This lid shuts a battery tray in a toy and also props up one corner of a circuit board. The tray's rim is 46.1 by 34.1 mm, with a 6.6 mm ear and a 2.8 mm hole at 20.4 mm either side of the centre, across its width. From the rim's centre and top face, the board's corner hole lies 16.9 mm toward the lead end, 10.2 mm to the left (seen from above, with that end ahead) and 7.2 mm up; it takes a 2.2 by 6.5 mm screw through a 1.6 mm board. Three 0.9 mm leads at 2 mm pitch come out 19.8 mm toward that same end and 2 mm to the right. No screw may get through to the pouch cell below. Yearly need: 20,000.

The lid lies between a soft cell and a screw, so the board's post has to be blind. I mould a flat ABS plate, 1.4 mm thick, to the outline of the tray's rim, so that the tray's own two screws hold both.

The post stands 5.8 mm above the plate, which brings its face to the board. It is 4.4 mm across at the tip and widens toward the plate for draft. The screw reaches 6.5 − 1.6 = 4.9 mm into it. The hole stops at the plate's upper face, so the full 1.4 mm remains between screw and cell.

The leads leave through a notch in the end, 8 mm wide and nearly 5 mm deep. It is open at the edge, so the lid goes on after the leads are in place and nothing has to be threaded.

The model, in CadQuery:

```python
"""Cell cover. Shuts the tray, passes the leads, and carries the top of the main board on a blind boss.

z = 0 is the tray's underside, 10.9 mm below the top face of its rim; the leads come out toward -x.
"""

import math
import cadquery as cq

THIN_WALL = 1.4
RIB_DRAFT = 0.75
PLAY = 0.1
LEAD_IN = 0.3
SCREW = (2.6, 4.9, 2.16, 2.15, 5.5, 5.3)
SMALL_SCREW = (2.2, 4.2, 1.83, 1.8, 4.4, 4.5)
BOARD_T = 1.6
FLIP = cq.Location((0, 0, 0), (0, 1, 0), 180)
BELLY = cq.Location((57.7, 67.7, 0), (0, 0, 1), 7.8)
MAIN_EDGE = 1.6
MAIN_HOLES = ((-14.8, 6.5), (14.8, 6.5), (14.8, 41))
MAIN_BOARD = BELLY * cq.Location((0, MAIN_EDGE, 2 * BOARD_T)) * FLIP
CELL_AT = cq.Location((54.2, 97.7, 21.3), (1, 0, 0), 180)
CELL = (42, 30, 8)
TAPE = (30, 20, 0.5)
CELL_ROOM, SWELL = 0.5, 1  # round the cell, and over it
TRAY_H, TRAY_HOLES, TRAY_EAR_D = THIN_WALL + TAPE[2] + CELL[2] + SWELL, ((0, -20.4), (0, 20.4)), 6.6
CELL_LEADS, LEAD_NOTCH = (-19.8, 2, 7.2), (4.6, 8)


def lean(height):
    return abs(height) * math.tan(math.radians(RIB_DRAFT))


def tray_rim(level, height):
    """The tray's rim outline, as a plate of the given height, with an ear for each screw."""
    length, width = [size + 2 * (CELL_ROOM + THIN_WALL + lean(TRAY_H)) for size in CELL[:2]]
    plane = cq.Workplane("XY", origin=(0, 0, level))
    ears = plane.slot2D(2 * TRAY_HOLES[1][1] + TRAY_EAR_D, TRAY_EAR_D, 90).extrude(height)
    holes = plane.pushPoints(TRAY_HOLES).circle(SCREW[0] / 2 + PLAY).extrude(height)
    return plane.rect(length, width).extrude(height).union(ears).cut(holes)


def screw_boss(screw, x, y, z0, z1):
    """A round boss from its top at z0 down to z1, drafted outside, with the screw's pilot hole and lead-in."""
    r, height = screw[3] / 2, z0 - z1
    return (
        cq.Workplane("XZ", origin=(x, y, 0))
        .polyline([
            (r - 0.8 * lean(height), z1),
            (screw[4] / 2 + lean(height), z1),
            (screw[4] / 2, z0),
            (r + LEAD_IN, z0),
            (r, z0 - LEAD_IN),
        ])
        .close()
        .revolve(360, (0, 0, 0), (0, 1, 0))
    )


boss = (CELL_AT.inverse * MAIN_BOARD * cq.Location((*MAIN_HOLES[2], 0))).toTuple()[0]
(deep, wide), end = LEAD_NOTCH, -CELL[0] / 2 - CELL_ROOM - THIN_WALL

notch = (
    cq.Workplane("XY", origin=(end - 1, CELL_LEADS[1] - wide / 2, TRAY_H))
    .box(deep + 1, wide, TRAY_H, centered=False)
)
cover = (
    tray_rim(TRAY_H, THIN_WALL)
    .cut(notch)
    .union(screw_boss(SMALL_SCREW, *boss, TRAY_H + THIN_WALL))
)

result = cover
```
